A small elastic ring is needed to stop an air cylinder's piston quietly, one on each face: 100,000 a year, the same part front and rear.

From the floor of its seat in the piston: the seat is 28 mm across at the floor, 1 mm deep, and its wall leans inward at 25 degrees to a 27.1 mm mouth. The ring must stay in there by itself. The surface that it strikes stops 2 mm above the floor. That surface is flat between 17 and 31 mm diameter at the front, and wider at the rear. A 15.96 mm rod passes through the middle at the front.

Each stop brings 0.52 J, with up to 1,257 N of air force still pushing. At rest against the stop, air at 0.5 bar must reach the whole piston face to start it moving. Greased, -10 to 70 °C.

The ring must squeeze through a mouth smaller than itself and then take repeated blows, which suits an elastic TPU of 85 Shore A, injection moulded.

It is 2 mm thick, so 1 mm stands clear of the seat to be compressed. The outside follows the seat's 25 degree wall. At 27.7 mm the foot is about 0.65 mm larger than the mouth, so it snaps in and stays. The 18 mm hole clears the rod and the chamfered opening in the front stop.

Four radial slots, 2 mm wide and 0.4 mm deep, cross the striking face. Without them the pad could seal off the middle of the piston and leave only the area outside 26 mm for starting. The face keeps about 246 mm², so 1,257 N presses with 5.1 MPa at rest.

For the mould, the flat foot lies on the parting plane, the outside narrows away from it, and the hole has 2 degrees of draft. It leaves in one straight pull. Stiffness under the 0.52 J blow remains to be tested.

CAD program (FreeCAD, mm):

```python
"""Bumper."""

import math
import FreeCAD as App
import Part
from FreeCAD import Vector

EDGE = 0.3  # broken edges
BUMPER_OD = 28
BUMPER_ID = 18
BUMPER_T = 2
DOVETAIL = 25  # degrees
BUMPER_DRAFT = 2
VENT_W = 2  # four slots let air under the seated bumper
VENT_DEPTH = 0.4
VENTS = 4


def dovetail_r(height):
    """Radius of a bumper and its seat at a height above the seat's floor."""
    return BUMPER_OD / 2 - height * math.tan(math.radians(DOVETAIL))


draft = math.tan(math.radians(BUMPER_DRAFT))
profile = Part.makePolygon([
    Vector(BUMPER_ID / 2, 0, 0),
    Vector(dovetail_r(EDGE), 0, 0),
    Vector(dovetail_r(EDGE), 0, EDGE),
    Vector(dovetail_r(BUMPER_T), 0, BUMPER_T),
    Vector(BUMPER_ID / 2 + BUMPER_T * draft, 0, BUMPER_T),
    Vector(BUMPER_ID / 2, 0, 0),
])
bumper = Part.Face(profile).revolve(Vector(0, 0, 0), Vector(0, 0, 1), 360)

vent = Part.makeBox(BUMPER_OD, VENT_W, VENT_DEPTH, Vector(0, -VENT_W / 2, BUMPER_T - VENT_DEPTH))
for i in range(VENTS):
    bumper = bumper.cut(vent.rotated(Vector(0, 0, 0), Vector(0, 0, 1), 45 + i * 360 / VENTS))

result = bumper
Part.show(result)
```
